We need the contact at each end of a toy's row of three AA cells, 200,000 a year. It joins a cell to a lead and carries 0.3 A, or 0.75 A when the motor stalls.

Take the floor of the battery bay as datum. The contact drops into a slot in the bay's ABS, 12.7 mm wide and open at the top. It is 0.7 mm thick at the floor and 0.85 at the height of the cell's axis, as both faces lean outward for draft; lips cover 1.5 mm of each side. The cell's axis is 7.3 mm above the floor. In one place the contact meets a plus pole. In the other it carries a soldered coil spring, 4.1 mm inside, that presses with up to 4.7 N. A reversed cell's flat end stops 1.9 mm from the slot's back wall and must not touch.

The lead has a 2.8 × 0.5 push-on receptacle, fitted from below the 1.5 mm floor, which has a 1 × 3.4 mm opening 2 mm to the left of the cell's axis, seen from the cell. Pushing it on must not lift the contact out. Indoor air, occasional damp hands.

The receptacle wants a 0.5 mm blade, so I make the whole contact from 0.5 mm steel strip: stamped in one piece with its tab, then nickel-plated against damp and for soldering.

The plate is 12.6 mm wide. A barb on each edge, 11.4 mm up, makes it 13.1 across, so each bites 0.2 mm into the slot's wall. The barbs rise gently from below and end in a step, so the plate slides in and stays there in handling. They don't hold against the push of the receptacle: two bites of 0.2 × 0.5 mm in ABS, at 45 MPa, give about 9 N, and a new receptacle may take 50 N. So I have the receptacle pushed on in an assembly nest, whose bar bears on the plate's top edge. The bar is 9 mm wide, as the slot's lips leave 12.7 − 2 × 1.5 = 9.7 mm between them. It takes the whole 50 N, so the contact can't lift, whatever the barbs hold.

One dimple serves both places. It is 0.9 mm high, so its tip stands 1.4 mm from the slot's back wall: a plus pip reaches it, and a reversed flat end stays 0.5 mm away, or 0.2 if the plate floats forward in its slot. Its foot is 4 mm across and centres the spring's 4.1 mm bore.

The tab is 8.5 mm long, which leaves 7 mm below the floor, and has a 1.2 mm hole for the receptacle's catch.

The part in OpenSCAD (millimetres):

```openscad
/*
End contact. y = 0 is the bay's floor, y points up to the bay's open top and z toward the cell.

CELL_Z and BAY_FLOOR are heights in the upright toy, whose bay opens downward.
A bar in the assembly nest bears on the plate's top edge while the receptacle is pushed on.
*/

$fn = 96;
eps = 0.01;

CELL_Z = -41.3;
BAY_FLOOR = -34;
CONTACT_T = 0.5;
CONTACT_W = 12.6;
CONTACT_H = 13.8;
CONTACT_BARB = 0.25;

// a dimple is the plus contact, or centres the spring
BARB_AT = 11.4;
DIMPLE_D = 2.2;
DIMPLE_H = 0.9;

// for a push-on receptacle, DIN 46244, 2.8 x 0.5
TAB_W = 2.8;
TAB_L = 8.5;
TAB_HOLE = 1.2;
TAB_X = -2;

function unit(v) = v / norm(v);

function xy(corner) = [corner[0], corner[1]];

// The points of an arc that rounds the corner at spot, between its neighbours p and q.
function bend(p, spot, q, radius) =
    radius == 0 ? [spot] :
    let (
        a = unit(p - spot),
        b = unit(q - spot),
        half = acos(a * b) / 2,
        centre = spot + unit(a + b) * radius / sin(half),
        from = spot + a * radius * cos(half) / sin(half) - centre,
        start = atan2(from[1], from[0]),
        sweep = -sign(cross(a, b)) * (180 - 2 * half),
        steps = ceil($fn * abs(sweep) / 360)
    )
    [for (i = [0:steps]) centre + radius * [cos(start + sweep * i / steps), sin(start + sweep * i / steps)]];

function both_sides(half) =
    concat(half, [for (i = [len(half) - 1:-1:0]) [-half[i][0], half[i][1], half[i][2]]]);

// A closed shape through corners (x, y, radius), each rounded by its radius.
module outline(corners) {
    n = len(corners);
    polygon([
        for (k = [0:n - 1])
            each bend(xy(corners[(k + n - 1) % n]), xy(corners[k]), xy(corners[(k + 1) % n]), corners[k][2])
    ]);
}

// A plate with a barb on each edge, which bites the wall of its slot.
module contact_blank() {
    half = CONTACT_W / 2;
    left = TAB_X - TAB_W / 2;
    right = TAB_X + TAB_W / 2;
    blade = [[left, 0, 0.3], [left, -TAB_L, 0.8], [right, -TAB_L, 0.8], [right, 0, 0.3]];
    outline(concat(blade, both_sides([
        [half, 0, 0.5],
        [half, BARB_AT - 2, 0],
        [half + CONTACT_BARB, BARB_AT, 0],
        [half - 0.3, BARB_AT + 0.1, 0],
        [half - 0.3, CONTACT_H, 0.5]
    ])));
}

// A 45 degree cone, whose foot reaches eps below its face.
module dimple(foot) {
    translate([0, BAY_FLOOR - CELL_Z, foot - eps])
        cylinder(h = DIMPLE_H + eps, r1 = DIMPLE_D / 2 + DIMPLE_H + eps, r2 = DIMPLE_D / 2);
}

difference() {
    union() {
        linear_extrude(CONTACT_T)
            difference() {
                contact_blank();
                translate([TAB_X, TAB_W - TAB_L])
                    circle(d = TAB_HOLE);
            }
        dimple(CONTACT_T);
    }
    dimple(0);
}
```
